This rod passes the thumb's push in a hand pipette from button to piston, over as much as 11.8 mm, and turns the volume screw while sliding through it; we need 50,000 a year, wiped with 70% ethanol. From its lower end, in the piston's 3.12 mm cup, it meets a 3.05 mm bush that runs between 13 and 27 mm, a stop disc with a 3.5 mm bore from 29.5 to 32 mm taking up to 100 N, the screw's hexagonal hole, 4.2 mm across flats, from 40.5 to 52.5 mm, and a plug of at least 3.07 mm bore from 72.5 to 87 mm, whose underside ends the return. The button starts at 99.5 mm with a 3.04 mm round socket, which becomes a 3.04 x 1.84 mm slot at 102.5 mm, and has two spring beads at 111.8 mm so that it pulls off by hand.

Turning a screw while sliding through it calls for a hexagon, so I start from 4 mm hexagon bar. The middle keeps the bar's own flats, with 0.2 mm of play in the screw. 303 stainless turns easily and stands ethanol.

Both ends are turned to 3 mm, which leaves two shoulders. The upper one, at 72.5 mm, meets the plug. The lower one, at 32 mm, pushes the disc, so 100 N doesn't rest on the press fit. That fit is a knurled seat of 3.53 mm, 0.03 mm over the disc's bore. After 11.8 mm of travel the hexagon's top is at 60.7 mm, still above the screw's hole.

A blade 1.8 mm thick and 11 mm long is milled on top for the button to turn. The shoulders beside it carry the thumb: 100 N/1.92 mm² = 52 MPa, easy for steel. A groove 0.35 mm deep catches the beads, and its 45° upper side lets them climb out.

CAD program (CadQuery, mm):

```python
"""Plunger rod."""

import math
import cadquery as cq

ROD_D = 3
ROD_L = 113.5
HEX_AF = 4
HEX_FROM = 32
HEX_TO = 72.5
BLADE_T, BLADE_L, BLADE_DETENT = 1.8, 11, 1.7
PULL_T = 2.5
PULL_SEAT = 3.53
DETENT_DEEP = 0.35
DETENT_LAND = 0.5
DETENT_LEAD = 30


def spin(*points):
    """Revolves a profile of (radius, height) points about an upright axis."""
    return cq.Workplane("XZ").polyline(points).close().revolve(360, (0, 0, 0), (0, 1, 0))


def detent(r, z, end):
    """The section of a groove or bead at height z on radius r: it holds at 45 degrees toward the rod's end (1 above, -1 below), and leads in from the other side."""
    root, half, over = r - DETENT_DEEP, DETENT_LAND / 2, DETENT_DEEP + 0.1
    return [
        (root + over, z + end * (half + over)),
        (root, z + end * half),
        (root, z - end * half),
        (root + over, z - end * (half + over / math.tan(math.radians(DETENT_LEAD)))),
    ]


r, seat = ROD_D / 2, PULL_SEAT / 2
rod = spin(
    (0, 0),
    (r - 0.3, 0),
    (r, 0.3),
    (r, HEX_FROM - PULL_T - 0.3),
    (seat, HEX_FROM - PULL_T),
    (seat, HEX_FROM),
    (r, HEX_FROM),
    (r, ROD_L - 0.3),
    (r - 0.3, ROD_L),
    (0, ROD_L),
)
hexagon = (
    cq.Workplane("XY", origin=(0, 0, HEX_FROM))
    .polygon(6, HEX_AF / math.cos(math.radians(30)))
    .extrude(HEX_TO - HEX_FROM)
)
blade_sides = (
    cq.Workplane("XY", origin=(0, 0, ROD_L - BLADE_L))
    .rarray(1, BLADE_T + 2, 1, 2)
    .rect(2 * ROD_D, 2)
    .extrude(BLADE_L)
)

result = (
    rod.union(hexagon)
    .cut(spin(*detent(r, ROD_L - BLADE_DETENT, 1)))
    .cut(blade_sides)
)
```
